- Covers the inlet face of a plug-in server fan module and guides it into its bay.
- Datum: fan axis at the outer face; z inward, y minus toward the bay floor.
- Bay: 100.6 mm wide; floor at y -47.5, with 3.8 mm holes at x ±22, z 2.5. Floor open from x -50 to -30.
- Fan: 92 mm square, flange from z 5 to 9, 4.4 mm holes at ±41.25. Four rubber discs, 4.5 mm across, at (±36.5, ±42.6) push it away with 20 to 25 N.
- Hand-side cover: hooks at x ±23.1 to ±34.9 pull at z 1.4, y 49.5 to 50.
- Left wall: tabs at y -35.5 to -23 and 10 to 25 pull at z 1.4, x -46.5. Its foot, x -38.25 to -34.75, y -48.95 to -46.3, reaches down to z 6.2 and stands in a lug of this shell.
- Opposite shell: right wall, y -38 to 44, but only y -31.8 to 36.8 below z 27.2, where it passes between two posts of this shell; slotted at y 16 to 31, z 9 to 11.5; front apron, x ±16.5.
- Fan must press in by hand. V-0. 100,000 a year.

The shell has to hold by snaps alone, so I mould it in PC-ABS V-0: a 2.5 mm face plate with an 8 mm rim, 2 mm thick at the sides and back.

Two barbed pegs go through the fan's near holes and catch at z 9.2, 0.2 mm above the flange. Two plain stubs, 4.1 mm across, locate the far holes. The seat round the fan stops at z 4.7. That leaves 0.3 mm of overtravel, so the rubber gives while the barbs pass.

Under each barb the plate has a window, so the tool forms the catch without a slide. Ledges 1.4 mm below the face take the cover's hooks and the left wall's tabs. The rim is cut away for the apron and the right wall, and a hook reaches 0.9 mm out into that wall's slot.

The guide pins taper from 3.3 to 3.1 mm with a chamfered end, and need one slide.

The 90 mm air opening has a moulded grille as its finger guard, flush with the face and 2.5 mm deep. Without it a finger could reach the blades: when the module is pulled out running, the fan still coasts from 9000 rpm, with its blades about 8 mm behind the face. The bars are 1.2 mm thick at a pitch of 7 mm, so no opening is wider than 6 mm.

Bars alone would bend 1 to 3 mm in the middle under 10 N, and the hub turns 3.5 mm behind them. So the middle is a solid square of 36 mm in front of the hub, where it hardly costs air. With it, even 30 N bends the grille by only about 2 mm at most. The bars leave 69% of the area round the square open, which costs about 10 Pa at 29 l/s, the flow that takes off 400 W at a 12 K rise. The grille adds about 9 g.

The part in CadQuery (millimetres):

```python
"""Inlet shell. Its seat stands clear of the fan, which lies on the cushions: they give while the hooks snap in."""

import math
import cadquery as cq

DRAFT, SHUT_OFF = 0.6, 3
WIDTH = 100
FRONT = -47.5
BACK = 54
CORNER = 3.3
SIDE = WIDTH / 2
PLATE, WALL, FRONT_WALL, RIM, SEAT, APRON = 2.5, 2, 1.35, 8, 5, 16.5
WINDOW, WINDOW_R = 90, 53.3
BAR_T, BAR_PITCH, BARS, MIDDLE = 1.2, 7, 12, 35  # finger guard: no opening over 6
LUG_X, LUG_Y = (-40, -33), -50.7
PIN_D, PIN_X, PIN_Z, PIN_TIP = 3.2, 22, 2.5, -54
EYE_X, EYE_Y = (39.6, 44.8), (-41, -38)
PEG_W, PEG_BACK, PEG_CATCH, BARB, STUB_D, STUB_H = 2.4, -39.6, 9.2, 1, 4.1, 9
OVERTRAVEL = 0.3
SLOT_X, SLOT_Y = (22.5, 35.5), (48.7, 52.8)
LEDGE, SLOT_LEDGE, TAB_LEDGE = 1.4, 50, -47.3
TABS_Y, TAB_X = ((-35.5, -23), (10, 25)), -46.5
WALL_Y, SEAM_Y, POST_H, SEAM = (-38, 44), (-32, 37), 27, 0.2
WALL_SLOTS = [(-35, -27, 33, 35.5), (18, 34, 33, 35.5), (19, 27, 27, 29.5), (16, 31, 9, 11.5)]  # y from, to, z from, to
FAN = 92
HOLE_PITCH = 82.5


def block(x0, x1, y0, y1, start, end, draft=0):
    """Extrude a rectangle from height start to end, drawing in by the draft."""
    return (
        cq.Workplane("XY", origin=((x0 + x1) / 2, (y0 + y1) / 2, start))
        .rect(abs(x1 - x0), abs(y1 - y0))
        .extrude(end - start, taper=draft)
    )


def square(half, start, end, draft=0):
    return block(-half, half, -half, half, start, end, draft)


def shell_outline(inset=0):
    x, y, c = SIDE - inset, FRONT + min(inset, FRONT_WALL), CORNER - inset / 5
    left, right, tip = LUG_X[0] + 0.75 * inset, LUG_X[1] - 0.75 * inset, LUG_Y + 0.75 * inset
    return [(-x, BACK - inset), (-x, y + c), (c - x, y), (left, y), (left, tip), (right, tip), (right, y), (x - c, y), (x, y + c), (x, BACK - inset)]


def tray(inset, floor, radius=0):
    """Loft the shell's outline from the rim down to the floor, drawing in by the draft."""
    outline = cq.Wire.makePolygon(shell_outline(inset), close=True)
    if radius:
        outline = outline.fillet2D(radius, outline.Vertices())
    drawn_in = outline.offset2D(-(RIM - floor) * math.tan(math.radians(DRAFT)), "intersection")[0]
    top = outline.moved(cq.Location((0, 0, RIM)))
    bottom = drawn_in.moved(cq.Location((0, 0, floor)))
    return cq.Workplane(obj=cq.Solid.makeLoft([top, bottom]))


def air_window():
    """The air opening, less the finger guard: bars both ways, and a solid square in front of the hub."""
    bars = cq.Workplane("XY").rarray(BAR_PITCH, 1, BARS, 1).rect(BAR_T, WIDTH).extrude(PLATE, taper=DRAFT)
    return (
        cq.Workplane("XZ")
        .polyline([(0, 0), (WINDOW_R, 0), (WINDOW_R + 0.1, SEAT), (0, SEAT)])
        .close()
        .revolve()
        .intersect(square(WINDOW / 2 + 0.1, SEAT, 0, 1))
        .cut(bars)
        .cut(bars.rotate((0, 0, 0), (0, 0, 1), 90))
        .cut(square(MIDDLE / 2, 0, PLATE, DRAFT))
    )


def shell(seat):
    """Face plate, rim, the fan's seat up to the given height, and the catches for fan, hand-side cover and left wall."""
    hole, catch = HOLE_PITCH / 2, PEG_CATCH
    peg = (
        cq.Workplane("YZ")
        .polyline([(EYE_Y[0] - 0.5, 1), (PEG_BACK - 0.1, 1), (PEG_BACK, catch), (PEG_BACK + BARB, catch), (PEG_BACK + BARB, catch + 0.4),
                   (PEG_BACK - 0.2, catch + 2.2), (PEG_BACK - 1, catch + 2.2), (EYE_Y[0], PLATE), (EYE_Y[0] - 0.5, PLATE)])
        .close()
        .extrude(PEG_W, both=True)
        .intersect(block(-PEG_W / 2, PEG_W / 2, FRONT, 0, 1, catch + 3, DRAFT))
    )
    part = tray(0, 0, radius=1).faces("<Z").edges().fillet(0.7)
    part = part.cut(tray(WALL, PLATE))
    # Seat for the fan's rim, and a rib in each far corner
    part = part.union(square(FAN / 2 + 0.4, PLATE, seat)).cut(square(WINDOW / 2, PLATE, seat))
    ribs = (
        cq.Workplane("XY", origin=(0, 0, PLATE))
        .polarArray(WINDOW_R + 2, 45, 90, 2)
        .rect(6, 1.5)
        .extrude(seat - PLATE)
    )
    part = part.union(ribs).cut(air_window())
    for s in (-1, 1):
        # Stubs in the fan's far holes
        foot = cq.Vector(s * hole, hole, PLATE)
        part = part.union(cq.Workplane(obj=cq.Solid.makeCone(STUB_D / 2 + 0.05, STUB_D / 2 - 0.05, STUB_H, foot)))
        part = part.cut(cq.Workplane(obj=cq.Solid.makeCone(0.8, 0.9, STUB_H, foot)))
        # Barbed peg through the fan's near hole, under its window
        part = part.cut(block(s * EYE_X[0], s * EYE_X[1], *EYE_Y, 0, PLATE))
        part = part.union(peg.translate((s * hole, 0, 0)))
        # Window with a ledge for the hand-side cover's hook
        part = part.cut(block(s * SLOT_X[0], s * SLOT_X[1], *SLOT_Y, 0, LEDGE))
        part = part.cut(block(s * SLOT_X[0], s * SLOT_X[1], SLOT_LEDGE, SLOT_Y[1], RIM, LEDGE, DRAFT))
    # Room for the left wall, with a ledge for each of its tabs
    part = part.cut(block(-SIDE - 1, WALL + 0.1 - SIDE, TABS_Y[0][0] - 0.3, TABS_Y[1][1] + 0.3, RIM, 0, DRAFT))
    for start, end in TABS_Y:
        part = part.cut(block(-SIDE, TAB_LEDGE, start - 0.2, end + 0.2, 0, PLATE))
        part = part.cut(block(-SIDE, TAB_X + 0.3, start - 0.2, end + 0.2, 0, LEDGE))
    return part


inner = SIDE - WALL
y0, y1, sill, head = WALL_SLOTS[-1]
hook = (
    cq.Workplane("XZ", origin=(0, y0, 0))
    .polyline([(inner - 1.5, PLATE), (inner - 0.3, PLATE), (inner - 0.2, sill), (inner + 0.9, sill), (inner + 0.9, sill + 0.5),
               (inner - 0.4, head - 0.3), (inner - 1.3, head - 0.3)])
    .close()
    .extrude(y0 - y1)
    .intersect(block(0, SIDE, y0, y1, 0, head, SHUT_OFF))
)

part = shell(SEAT - OVERTRAVEL)
# The opposite shell's apron comes down in front, and its right wall between two posts
for back, floor in ((-0.2, 0), (0.5, SEAT - OVERTRAVEL)):
    part = part.cut(block(-APRON - SEAM, APRON + SEAM, FRONT - 1, FRONT + FRONT_WALL + back, RIM, floor, DRAFT))
part = part.cut(block(inner - 0.3, SIDE + 1, SEAM_Y[0] - SEAM, SEAM_Y[1] + SEAM, RIM, 0, DRAFT))
for start, end in ((WALL_Y[0], SEAM_Y[0] - SEAM), (SEAM_Y[1] + SEAM, WALL_Y[1])):
    part = part.union(block(inner, SIDE, start, end, RIM, POST_H - SEAM, DRAFT))
# Hook for that wall's lowest slot
part = part.cut(block(WINDOW / 2 - 1, inner, y0 - 1, y1 + 1, PLATE, SEAT))
part = part.union(hook)
# Round guide pins
for x in (-PIN_X, PIN_X):
    pin = cq.Solid.makeCone(
        PIN_D / 2 + 0.05, PIN_D / 2 - 0.05, FRONT + 0.5 - PIN_TIP, cq.Vector(x, FRONT + 0.5, PIN_Z), cq.Vector(0, -1, 0)
    )
    part = part.union(cq.Workplane(obj=pin).faces("<Y").edges().chamfer(0.6))

result = part
```
